All cables from the controller end at the back of a robot's base. This part closes the opening there and carries what plugs in.

- Base: opening 160 × 106 mm, with six M5 threads round it at 0 and ±87 mm across and ±60 mm up and down. The flat face round it is about 200 × 165 mm.
- Outside: a power socket, flange 43 × 113 mm, body 34 × 84 mm, four M4 screws on 32 × 103 mm; a signal socket, flange 43 × 93 mm, body 34 × 64 mm, screws on 32 × 83 mm; a battery box, 64 × 74 mm, two M4 screws 86 mm apart, with an 8 mm lead bush 27 mm from its middle toward the sockets and 31 mm down.
- Inside: a circuit board, 56 × 96 mm, on M3 standoffs at 46 × 86 mm.
- An earth wire with an M4 ring must have good contact.
- Plugs are pulled by hand. 400 a year.

This is a layout task on a flat sheet. The two sockets stand side by side, centred 60 and 4 mm to one side of the middle, which leaves 13 mm between their flanges. The battery box takes the other side. The circuit board goes behind it, where no socket body reaches in, and still fits the base's opening.

The plate is 190 × 136 mm, with corners of 8 mm. Laser cutting makes the outline, both socket openings (35 × 85 and 35 × 65 mm), the lead's 9 mm hole and the six 5.8 mm screw holes in one setting, with no tool to pay for.

Mild steel 4.76 mm thick is stiff enough for plugs pulled by hand. It also gives an M4 thread more than its own diameter in depth. So all eleven M4 and four M3 holes are tapped in the plate itself, and no nuts are needed behind it.

Zinc plating keeps rust away and still conducts, which the earth screw needs.

The part in build123d (millimetres):

```python
"""Connector plate, centred on the base's opening. The face on z = 0 lies against the base, and y points down."""

import math
from collections import namedtuple
from build123d import *

PX = (1, 0, 0)
PY = (0, 1, 0)
PZ = (0, 0, 1)
STOCK = 3
LEAD_IN = 0.5
PITCH = {3: 0.5, 4: 0.7, 5: 0.8, 6: 1, 8: 1.25, 10: 1.5, 12: 1.75}
CLEARANCE = {3: 3.4, 4: 4.5, 5: 5.5, 6: 6.6, 8: 9, 10: 11, 12: 13.5, 16: 18}
PLATE_SIZE = (190, 136)
PLATE_T = 4.76
PLATE_SCREWS = [(y, z) for y in (-87, 0, 87) for z in (-60, 60)]
SOCKET_AT, SOCKET_LENGTHS, SOCKET_CUT, SOCKET_SCREWS = [(-60, 0), (-4, 0)], (103, 83), 35, 32  # heavy-duty bulkhead housings, sizes 16B and 10B
BATTERY_AT = (57, 0)
BATTERY_SCREWS = [(0, -43), (0, 43)]
BOARD_AT = (48, 0)
BOARD_HOLES = [(x, y) for x in (-23, 23) for y in (-43, 43)]
BATTERY_LEAD, EARTH_AT = (30, 31), (-30, 48)


def on(point, way):
    """The plane through a point whose z looks along way."""
    return Plane(point, x_dir=PX if not way[0] else PZ if way[1] else PY, z_dir=way)


def polar(radius, angle):
    return radius * math.cos(math.radians(angle)), radius * math.sin(math.radians(angle))


def corners(width, height):
    return [(-width / 2, -height / 2), (width / 2, -height / 2), (width / 2, height / 2), (-width / 2, height / 2)]


def hull(discs, inset=0):
    """The outline round discs (u, v, radius), listed anticlockwise."""
    discs = [(Vector(u, v), r - inset) for u, v, r in discs]
    if len(discs) == 1:
        return Wire.make_circle(discs[0][1], Plane(discs[0][0]))
    normals = [math.degrees(math.atan2((q - p).Y, (q - p).X) - math.acos((r - s) / (q - p).length)) for (p, r), (q, s) in zip(discs, discs[1:] + discs[:1])]
    edges = []
    for k, ((p, r), (q, s)) in enumerate(zip(discs, discs[1:] + discs[:1])):
        a, b = normals[k - 1], normals[k]
        edges.append(Edge.make_three_point_arc(*(p + polar(r, t) for t in (a, a + (b - a) % 360 / 2, b))))
        edges.append(Edge.make_line(p + polar(r, b), q + polar(s, b)))
    return Wire(edges)


def rounded(points, radii):
    """A polygon with rounded corners."""
    points = [Vector(p) for p in points]
    radii = radii if isinstance(radii, list) else [radii] * len(points)
    arcs = []
    for k, (p, r) in enumerate(zip(points, radii)):
        a, b = (points[k - 1] - p).normalized(), (points[(k + 1) % len(points)] - p).normalized()
        half = math.acos(a.dot(b)) / 2
        arcs.append((p + a * r / math.tan(half), p + (a + b).normalized() * (r / math.sin(half) - r), p + b * r / math.tan(half)))
    return Wire([e for arc, nxt in zip(arcs, arcs[1:] + arcs[:1]) for e in (Edge.make_three_point_arc(*arc), Edge.make_line(arc[2], nxt[0]))])


def prism(plane, outline, start, end):
    return Solid.extrude(plane.offset(start) * Face(outline), plane.z_dir * (end - start))


Cut = namedtuple("Cut", "kind points way d depth over pitch", defaults=(0, 2 * STOCK, None))


def groove_size(cord):
    """Width and depth of an O-ring's groove: 22% squeeze."""
    return round(1.35 * cord, 1), round(0.78 * cord, 2)


def tap_drill(cut):
    """Diameter and full depth of the hole under a thread."""
    pitch = cut.pitch or PITCH[cut.d]
    return round(cut.d - pitch + 0.01, 1), cut.depth + 1.6 * pitch


def face_outline(cut, diameter):
    """The outline round a cut's points, in the plane of the first."""
    plane = on(cut.points[0], cut.way)
    spots = [plane.to_local_coords(Vector(p)) for p in cut.points]
    middle = sum(spots, Vector()) / len(spots)
    return hull([(p.X, p.Y, diameter / 2) for p in sorted(spots, key=lambda p: math.atan2(p.Y - middle.Y, p.X - middle.X))])


def removed_by(cut):
    """The solids that a cut takes away."""
    if cut.kind == "face":
        return [prism(on(cut.points[0], cut.way), face_outline(cut, cut.d), -cut.depth, cut.over)]
    if cut.kind == "groove":
        width, depth = groove_size(cut.d[1])
        outer, inner = (face_outline(cut, sum(cut.d) + side * width) for side in (1, -1))
        return [Solid.extrude(on(cut.points[0], cut.way).offset(-depth) * Face(outer, [inner]), Vector(cut.way) * (depth + 1))]
    r, z = cut.d / 2, -cut.depth
    if cut.kind == "tap":
        core, deep = tap_drill(cut)
        line = [(r, z), (core / 2, z), (core / 2, -deep), (0, -deep - (0.3 * core if core < 20 else 0))]
    else:
        line = {"seat": [(r + LEAD_IN, 0), (r, -LEAD_IN), (r, z), (0, z)], "sink": [(r, 0), (0, -r)],
                "drill": [(r, z), (0, z - 0.6 * r)],
                "ream": [(r, z), (r - 0.1, z), (r - 0.1, z - 1), (0, z - 1 - 0.6 * (r - 0.1))]}.get(cut.kind, [(r, z), (0, z)])
    line = [(0, cut.over), (line[0][0], cut.over), *line]
    tool = Solid.revolve(Plane.XZ * Face(Wire.make_polygon(line)), 360, Axis.Z)
    return [on(p, cut.way) * tool for p in cut.points]


def machine(cuts):
    """Takes the cuts out of the piece that is being built."""
    for cut in cuts:
        add(removed_by(cut), mode=Mode.SUBTRACT, clean=False)


Plate = namedtuple("Plate", "outline t windows cuts", defaults=((), ()))


def disc(diameter, at=(0, 0)):
    return hull([(*at, diameter / 2)])


def at_height(points, z):
    return [(p[0], p[1], z) for p in points]


SOCKET_HOLES = [(u + a, v + b) for (u, v), length in zip(SOCKET_AT, SOCKET_LENGTHS) for a, b in corners(SOCKET_SCREWS, length)]
BATTERY_HOLES = [(BATTERY_AT[0] + a, b) for a, b in BATTERY_SCREWS]
STANDOFF_HOLES = [(BOARD_AT[0] + a, b) for a, b in BOARD_HOLES]
CONNECTOR_PLATE = Plate(rounded(corners(*PLATE_SIZE), 8), PLATE_T,
                        [*(Pos(*at) * rounded(corners(SOCKET_CUT, length - 18), 3) for at, length in zip(SOCKET_AT, SOCKET_LENGTHS)),
                         disc(9, BATTERY_LEAD), *(disc(CLEARANCE[5] + 0.3, p) for p in PLATE_SCREWS)],
                        [Cut("tap", at_height([*SOCKET_HOLES, *BATTERY_HOLES, EARTH_AT], PLATE_T), PZ, 4, 6.5),
                         Cut("tap", at_height(STANDOFF_HOLES, PLATE_T), PZ, 3, 6.5)])
plate = CONNECTOR_PLATE

with BuildPart() as piece:
    with BuildSketch():
        add(Face(plate.outline))
        for window in plate.windows:
            add(Face(window), mode=Mode.SUBTRACT)
    extrude(amount=plate.t)
    machine(plate.cuts)

result = piece.part
```
